A flat base carries a wheeled robot stand, 81 kg in all with its load, and is also its ballast, so it should weigh 35 to 46 kg within a 700 mm square and keep its visible top closed over the casters. Measured from its centre, a column foot 152 mm across stands on top, with eight M8 threads on a 124 mm circle, the first 7.5° from the x axis and all reached from below; underneath, four swivel casters sit at x and y = ±240 mm, each with a 73 mm square plate that has four 6.6 mm holes on a 58 mm square. The column brings a tilting moment of 118 N m, the robot works indoors, and 200 bases are needed a year.

The base has to be heavy, flat and wide, so I cut it from 20 mm S235 plate by laser. The casters ask for about 600 mm each way. A full square with rounded corners would weigh 56 kg, too much. A scallop in each side, about 340 mm wide at its rounded mouth and 110 mm deep, takes out about 15 kg between the casters and leaves 41 kg.

The thickness also serves the threads. The casters' M6 holes are tapped 12 mm deep from below and drilled to 14, which leaves 6 mm closed above them. The column's eight holes are 9 mm and go right through. The tilting moment puts at most 4 × 118 / (8 × 0.124) = 480 N on one M8, which is little.

The corners have a radius of 62 mm and still cover the caster plates. Both rims are broken by 0.5 mm, because a laser-cut edge is sharp and sheds paint.

The part in CadQuery (millimetres):

```python
"""Base plate."""

import cadquery as cq

BASE_HALF, BASE_THICK, BASE_CORNER, BASE_BREAK = 300, 20, 62, 0.5
SCALLOP_MOUTH, SCALLOP_FLOOR, SCALLOP_AT, SCALLOP_ROUND = 158, 58, 190, 30
CASTER_AT = 240
CASTER_HOLES = 58
FOOT_CIRCLE = 124
GUSSET_TURN = -15
PITCH = {6: 1}
CLEAR = {8: 9}

CASTERS = [(-1, -1), (1, -1), (1, 1), (-1, 1)]
BASE_TAPS = [
    (a * CASTER_AT + c * CASTER_HOLES / 2, b * CASTER_AT + d * CASTER_HOLES / 2)
    for a, b in CASTERS
    for c, d in CASTERS
]

plate = (
    cq.Workplane("XY")
    .box(2 * BASE_HALF, 2 * BASE_HALF, BASE_THICK, centered=(True, True, False))
    .edges("|Z")
    .fillet(BASE_CORNER)
)

scallop = (
    cq.Workplane("XY")
    .polyline([
        (-SCALLOP_MOUTH, -BASE_HALF),
        (SCALLOP_MOUTH, -BASE_HALF),
        (SCALLOP_FLOOR, -SCALLOP_AT),
        (-SCALLOP_FLOOR, -SCALLOP_AT),
    ])
    .close()
    .extrude(BASE_THICK)
)
for angle in (0, 90, 180, 270):
    plate = plate.cut(scallop.rotate((0, 0, 0), (0, 0, 1), angle))

# round the scallops' mouths and floors, then break the outline top and bottom
plate = (
    plate.edges("|Z")
    .filter(lambda e: min(abs(e.Center().x), abs(e.Center().y)) < SCALLOP_MOUTH + 1)
    .fillet(SCALLOP_ROUND)
    .faces("|Z")
    .edges()
    .chamfer(BASE_BREAK)
)

# foot screws, right through
plate = (
    plate.faces(">Z")
    .workplane(origin=(0, 0, BASE_THICK))
    .polarArray(FOOT_CIRCLE / 2, GUSSET_TURN + 22.5, 360, 8)
    .hole(CLEAR[8])
)

# caster taps from below: thread 12 deep, core drilled two pitches deeper
plate = (
    plate.faces("<Z")
    .workplane(origin=(0, 0, 0))
    .pushPoints(BASE_TAPS)
    .cboreHole(6 - PITCH[6], 6, 12, 12 + 2 * PITCH[6])
)

result = plate
```
